A belt at the rear of a robot's elbow has to turn a hollow strain wave reducer further forward. Your part links the two, and cables pass through it.

Datum is the rear face of the reducer's adapter: 72 mm across, six M4 threads on a 63 mm circle. A 6810 bearing (50 x 65 x 7) starts 120.5 mm behind it, in a plate 10 mm thick. Directly behind the plate sits the pulley: 46 mm bore, 20.2 mm long, for a 5 mm key. A fixed-length liner of 35 mm outside diameter runs through the whole length and turns slowly with the forearm; it must not be touched.

Torque peaks at about 6 N m, speed at 2,750 rpm, with constant reversals. 300 a year.

The torque is low and the speed high, so low inertia matters more than strength. 6061-T6 does the job. Thick tube saves drilling out the bore, but the flange makes the turning wasteful: of 1.7 kg of tube, 80 mm outside and 35 mm inside, 0.5 kg is left and about 70% goes to chips.

The liner fixes the bore: 36 mm leaves 0.5 mm all round. Outside, the shaft steps down toward the rear so that everything slides on from that end: a 78 mm flange for the six screws, a 53 mm body, a 50 mm journal and a 46 mm seat for the pulley. The body's end is the shoulder for the bearing. A recess 3 mm deep fits over the adapter and centres the front.

Under the pulley the wall is 5 mm. The key seat is 3 mm deep and leaves 2 mm, so the key is a small one, 5 x 5 x 16. It carries 6 / 0.023 = 260 N, about 8 MPa on the seat's flank.

CAD program (FreeCAD, mm):

```python
"""J4 shaft."""

import math
import FreeCAD as App
import Part
from FreeCAD import Vector

CLEAR = {4: 4.5}  # ISO 273 medium
PLAY = 0.04
PRESS = 0.01
KEY_SEAT = {5: 3}
LEAD = 0.5  # lead-in chamfers


def polar(r, degrees):
    return r * math.cos(math.radians(degrees)), r * math.sin(math.radians(degrees))


def ring(d, count, start=0):
    return tuple(polar(d / 2, start + 360 * k / count) for k in range(count))


WAVE_32_OUT_Z, WAVE_32_BORE, WAVE_32_HUB_Z = 25, 36, 39.5
BEARING_6810_BORE = 50
PULLEY_HUB, PULLEY_RIM, PULLEY_FACE = 7.5, 1.2, 10.3
PULLEY_LENGTH = PULLEY_HUB + 2 * PULLEY_RIM + PULLEY_FACE
J4_OUT = -175  # the J4 reducer's output face
J4_SEAT_Y = J4_OUT + WAVE_32_OUT_Z
J4_BACK = 22

ADAPTER_D = 72
ADAPTER_T = 12
PLATE_T = 10
J4_HUB_Y = J4_SEAT_Y + WAVE_32_HUB_Z + ADAPTER_T
J4_JOURNAL, J4_PULLEY_BORE = J4_BACK - J4_HUB_Y, 46
J4_SHAFT_END = J4_JOURNAL + PLATE_T + PULLEY_LENGTH + 1

# DIN 6885 A, on the +x side of a shaft; the hub's set screw bears on it
KEY_SIZE, KEY_LENGTH = 5, 16  # a small key, as the shaft is hollow
KEY_MIDDLE = J4_JOURNAL + PLATE_T + 9.5


def turned():
    """The half section of a turned piece: (radius, height) points, outside and inside."""
    flange, body = 78 / 2, 53 / 2
    seat, seat_end = (BEARING_6810_BORE + PRESS) / 2, J4_JOURNAL + PLATE_T + 0.5
    pulley = (J4_PULLEY_BORE - PLAY) / 2
    recess, bore = ADAPTER_D / 2, WAVE_32_BORE / 2
    return [
        # outside
        (flange - LEAD, -3), (flange, -3 + LEAD),
        (flange, 6 - LEAD), (flange - LEAD, 6),
        (body, 6),
        (body, J4_JOURNAL - LEAD), (body - LEAD, J4_JOURNAL),
        (seat, J4_JOURNAL),
        (seat, seat_end - LEAD), (seat - LEAD, seat_end),
        (pulley, seat_end),
        (pulley, J4_SHAFT_END - LEAD), (pulley - LEAD, J4_SHAFT_END),
        # inside
        (bore + LEAD, J4_SHAFT_END), (bore, J4_SHAFT_END - LEAD),
        (bore, LEAD), (bore + LEAD, 0),
        (recess, 0),
        (recess, -3 + LEAD), (recess + LEAD, -3),
    ]


def key_seat():
    x = J4_PULLEY_BORE / 2 - KEY_SEAT[KEY_SIZE]
    r = KEY_SIZE / 2
    low = KEY_MIDDLE - (KEY_LENGTH - KEY_SIZE) / 2
    high = KEY_MIDDLE + (KEY_LENGTH - KEY_SIZE) / 2
    outline = Part.Wire([
        Part.Arc(Vector(x, -r, low), Vector(x, 0, low - r), Vector(x, r, low)).toShape(),
        Part.LineSegment(Vector(x, r, low), Vector(x, r, high)).toShape(),
        Part.Arc(Vector(x, r, high), Vector(x, 0, high + r), Vector(x, -r, high)).toShape(),
        Part.LineSegment(Vector(x, -r, high), Vector(x, -r, low)).toShape(),
    ])
    return Part.Face(outline).extrude(Vector(KEY_SIZE, 0, 0))


points = [Vector(r, 0, z) for r, z in turned()]
profile = Part.Face(Part.makePolygon(points + points[:1]))
shaft = profile.revolve(Vector(0, 0, 0), Vector(0, 0, 1), 360)
shaft = shaft.cut(key_seat())
for x, y in ring(63, 6, 30):
    shaft = shaft.cut(Part.makeCylinder(CLEAR[4] / 2, 6, Vector(x, y, 0)))

result = shaft.removeSplitter()
Part.show(result)
```
